Design the stationary magnetic core of a 50 Hz, four-pole alternator in a diesel generator set, 300 a year, which passes up to 1,530 N m to a steel shell of 540 mm bore and 552 mm outside diameter. Inside it a rotor 316 mm across and 400 mm long turns at 1,500 rpm and needs an air gap of 2 mm; the three-phase winding has 48 coils of six turns in two layers, each turn being nine 1.6 mm wires, with 0.4 mm slot lining and 2 mm wedges. Cooling air must pass lengthwise between core and shell, and four pins, 12 mm across and 24 mm long, are driven in flush from outside the shell, 100 mm either side of the core's middle at 15° and 195° from the horizontal.

The core must carry the alternating flux, hold the winding, pass air and hand its torque to the shell. Thin sheet limits eddy currents, so 800 laser-cut laminations of 0.5 mm M400-50A are stacked to 400 mm and welded.

The bore is 320 mm for the 2 mm gap. In two layers, 48 coils need 48 slots. Behind the wedge each has 40.8 × 11.8 = 481 mm² for 12 × 9 × 2.01 = 217 mm² of copper. Lips 2 mm thick retain the wedges, and the 4 mm openings let the wires in. The teeth are 9.4 mm wide at their narrowest.

Twelve lands, 30 mm wide, touch the shell. Between them lie channels 22 mm deep, about 0.028 m² for air. The lands are ground to 540.1 mm for a shrink fit.

The pin holes sit in lands, so that only the drill's point touches the yoke. Should the fit slacken, each pin takes 1,530 / 0.27 / 4 = 1,417 N, or 13 MPa in shear.

The model, in FreeCAD:

```python
"""Stator core."""

import math

import FreeCAD as App
import Part
from FreeCAD import Vector


def both(half, middle=0):
    return middle - half, middle + half


def grid(us, vs):
    return [(u, v) for u in us for v in vs]


SHELL_BORE = 540
SHELL_T = 6
SHELL_D = SHELL_BORE + 2 * SHELL_T
CORE_L = 400
STATOR_BORE = 320
YOKE_D, LANDS, LAND_W = 496, 12, 30  # the core stands in the shell on lands, and cooling air passes between them
SLOTS = 48
SLOT = (40.8, 11.8)
SLOT_LIP = 2
SLOT_MOUTH = 4
WEDGE_T = 2
STATOR_SHRINK, DOWEL, DOWEL_ATS = 0.1, (12, 24), grid(both(100), (15, 195))  # across, long; x from the core's middle, angle
DOWEL_HOLE = DOWEL[1] + 1
DOWEL_POINT = 0.3 * DOWEL[0]


def dowel_seats(middle=0):
    """Places on the shell over the stator core's lands, with z pointing outward."""
    return [
        App.Placement(Vector(middle + x, 0, 0), App.Rotation(Vector(1, 0, 0), angle - 90))
        * App.Placement(Vector(0, 0, SHELL_D / 2), App.Rotation())
        for x, angle in DOWEL_ATS
    ]


def end_point(out, across, angle):
    """A point on the core's low end, from its distances along and across the ray at angle."""
    a = math.radians(angle)
    return Vector(
        -CORE_L / 2,
        out * math.cos(a) - across * math.sin(a),
        out * math.sin(a) + across * math.cos(a),
    )


def toothed_prism(points, radius, count, start=0):
    """Repeats the open outline of (out, across) points around the axis, joined by arcs of the radius."""
    edges = []
    step = 360 / count
    for i in range(count):
        angle = start + i * step
        corners = [end_point(out, across, angle) for out, across in points]
        edges += [Part.LineSegment(a, b).toShape() for a, b in zip(corners, corners[1:])]
        edges.append(Part.Arc(
            corners[-1],
            end_point(radius, 0, angle + step / 2),
            end_point(*points[0], angle + step),
        ).toShape())
    return Part.Face(Part.Wire(edges)).extrude(Vector(CORE_L, 0, 0))


def land_prism():
    """The yoke with its lands, whose tops are round."""
    yoke_r, top_r, half = YOKE_D / 2, (SHELL_BORE + STATOR_SHRINK) / 2, LAND_W / 2
    foot = math.sqrt(yoke_r**2 - half**2)
    top = math.sqrt(top_r**2 - half**2)
    edges = []
    step = 360 / LANDS
    for i in range(LANDS):
        angle = 180 / LANDS + i * step
        a, b = end_point(foot, -half, angle), end_point(top, -half, angle)
        c, d = end_point(top, half, angle), end_point(foot, half, angle)
        edges += [
            Part.LineSegment(a, b).toShape(),
            Part.Arc(b, end_point(top_r, 0, angle), c).toShape(),
            Part.LineSegment(c, d).toShape(),
            Part.Arc(d, end_point(yoke_r, 0, angle + step / 2), end_point(foot, -half, angle + step)).toShape(),
        ]
    return Part.Face(Part.Wire(edges)).extrude(Vector(CORE_L, 0, 0))


def stacked_stator():
    deep, wide = SLOT
    bore_r = STATOR_BORE / 2
    lip = bore_r + SLOT_LIP
    bottom = lip + WEDGE_T + deep
    mouth = math.sqrt(bore_r**2 - (SLOT_MOUTH / 2) ** 2)
    slot = [
        (mouth, -SLOT_MOUTH / 2),
        (lip, -SLOT_MOUTH / 2),
        (lip, -wide / 2),
        (bottom, -wide / 2),
        (bottom, wide / 2),
        (lip, wide / 2),
        (lip, SLOT_MOUTH / 2),
        (mouth, SLOT_MOUTH / 2),
    ]
    return land_prism().cut(toothed_prism(slot, bore_r, SLOTS))


drill = Part.makeCylinder(DOWEL[0] / 2, DOWEL_HOLE, Vector(0, 0, -DOWEL_HOLE))
point = Part.makeCone(0, DOWEL[0] / 2, DOWEL_POINT, Vector(0, 0, -DOWEL_HOLE - DOWEL_POINT))  # the drill's point
drill = drill.fuse(point)

result = stacked_stator()
for seat in dowel_seats():
    result = result.cut(drill.transformed(seat.toMatrix()))

Part.show(result)
```
